- Carries an ultrasonic range sensor on a servo, which turns it 90° each way.
- Datum: the servo's vertical axis and the top of its horn; forward is where the sensor looks.
- Horn: an M2 centre screw with a 4 mm head, driven from above, and two holes for 1.7 mm tapping screws, 10 mm to the left and right.
- Sensor: board 45 x 20 mm, centre 35.8 mm up, holes 41 x 16.6 mm apart for M1.6 screws. Its back stands 13.5 mm ahead of the axis, on 3 mm spacers.
- The sensor's plug, 10.2 mm wide and 14 mm long, leaves the board's lower edge downward and slants back by 22°. Its lead goes on to the rear.
- Worst load: the servo stalls at 0.18 N m with the sensor's edge, 21 mm off the axis, against a wall.
- 5,000 a year.

The sensor stands upright above a flat horn, so the part is an L. I cut it from 3 mm acrylic by laser and bend it hot over a form with a 3 mm inside radius. That avoids a mould and keeps the part light.

The upright's front is 10.5 mm ahead of the axis. This leaves the centre screw's head clear of the bend and open to a screwdriver. The two outer screws take the torque, 0.18 / 0.02 = 9 N each.

The plug slants back into the upright, so a 19 x 21 mm window lets it and the lead through. That leaves two strips 6 mm wide, the weakest place. A stall presses the sensor on the wall with 0.18 / 0.021 = 8.6 N, 29 mm above the window's lower edge. The push is off-centre, so one strip takes more than the other. Even if one took it all, the bending stress would be 8.6 x 29 / 9 = 28 MPa, which acrylic stands for a short stall.

The stem is 31 mm wide and spreads to 50 mm at the top to reach the sensor's holes.

The part in build123d (millimetres):

```python
"""Head bracket. Stands on z = 0 about the pan axis; the sensor's side is -x."""

import math
from build123d import *

CUT = Mode.SUBTRACT
DRAFT = 1
SIDES = (-1, 1)  # left, right
M2_HOLE = 2.2
SHEET = 3
DECK_Z = 44
DECK_TOP = DECK_Z + SHEET
SERVO_Z = DECK_TOP + SHEET
HORN_TOP = 16.2
HORN_SCREW_Y = 10
FOOT_Z = SERVO_Z + HORN_TOP
BRACKET_FRONT, FOOT_BACK, BRACKET_BEND = -10.5, 11, 3
STEM_W, FACE_W, FACE_BOTTOM, FACE_TOP = 31, 50, 91, 115
WINDOW_W, WINDOW_BOTTOM, WINDOW_TOP = 19, 73, 94
RANGER_Z = 102
RANGER_HOLES = [(i * 20.5, j * 8.3) for j in (1, -1) for i in SIDES]
PITCH = 2.54


def row(count, pitch=PITCH):
    """Pins in a centred row along x."""
    return [((k - (count - 1) / 2) * pitch, 0) for k in range(count)]


def column(count, pitch=PITCH):
    """Pins in a centred row along y."""
    return [(0, x) for x, _ in row(count, pitch)]


def slope(height, degrees=DRAFT):
    return abs(height) * math.tan(math.radians(degrees))


def rounds(d, z, at=((0, 0),), mode=Mode.ADD, draft=0):
    """Upright cylinders from z[0] to z[1]; with draft they are d across at z[0] and narrow toward z[1]."""
    with Locations(*[Location((x, y, sum(z) / 2), (0 if z[1] > z[0] else 180, 0, 0)) for x, y in at]):
        if draft:
            Cone(d / 2, d / 2 - math.copysign(slope(z[1] - z[0], abs(draft)), draft), abs(z[1] - z[0]), mode=mode)
        else:
            Cylinder(d / 2, abs(z[1] - z[0]), mode=mode)


top, outer = FACE_TOP - FOOT_Z, BRACKET_BEND + SHEET
with BuildPart() as bracket:
    with BuildSketch(Plane.XZ) as side:
        Polygon((BRACKET_FRONT, 0), (FOOT_BACK, 0), (FOOT_BACK, SHEET), (BRACKET_FRONT + SHEET, SHEET), (BRACKET_FRONT + SHEET, top), (BRACKET_FRONT, top), align=None)
        fillet(side.vertices().sort_by_distance((BRACKET_FRONT + SHEET, SHEET, 0))[0], BRACKET_BEND)
        fillet(side.vertices().sort_by_distance((BRACKET_FRONT, 0, 0))[0], outer)
    extrude(amount=FACE_W / 2, both=True)
    with BuildSketch(Plane.YZ):
        Rectangle(STEM_W, top, align=(Align.CENTER, Align.MIN))
        with Locations((0, (FACE_BOTTOM + FACE_TOP) / 2 - FOOT_Z)):
            Rectangle(FACE_W, FACE_TOP - FACE_BOTTOM)
        with Locations((0, (WINDOW_BOTTOM + WINDOW_TOP) / 2 - FOOT_Z)):
            RectangleRounded(WINDOW_W, WINDOW_TOP - WINDOW_BOTTOM, 1.5, mode=CUT)
        with Locations(*[(y, RANGER_Z - FOOT_Z + z) for y, z in RANGER_HOLES]):
            Circle(M2_HOLE / 2, mode=CUT)
    extrude(amount=FACE_W, both=True, mode=Mode.INTERSECT)
    rounds(M2_HOLE, (0, SHEET), column(3, HORN_SCREW_Y), CUT)  # the middle screw clamps foot and horn to the spline, the outer two take the torque

result = bracket.part
```
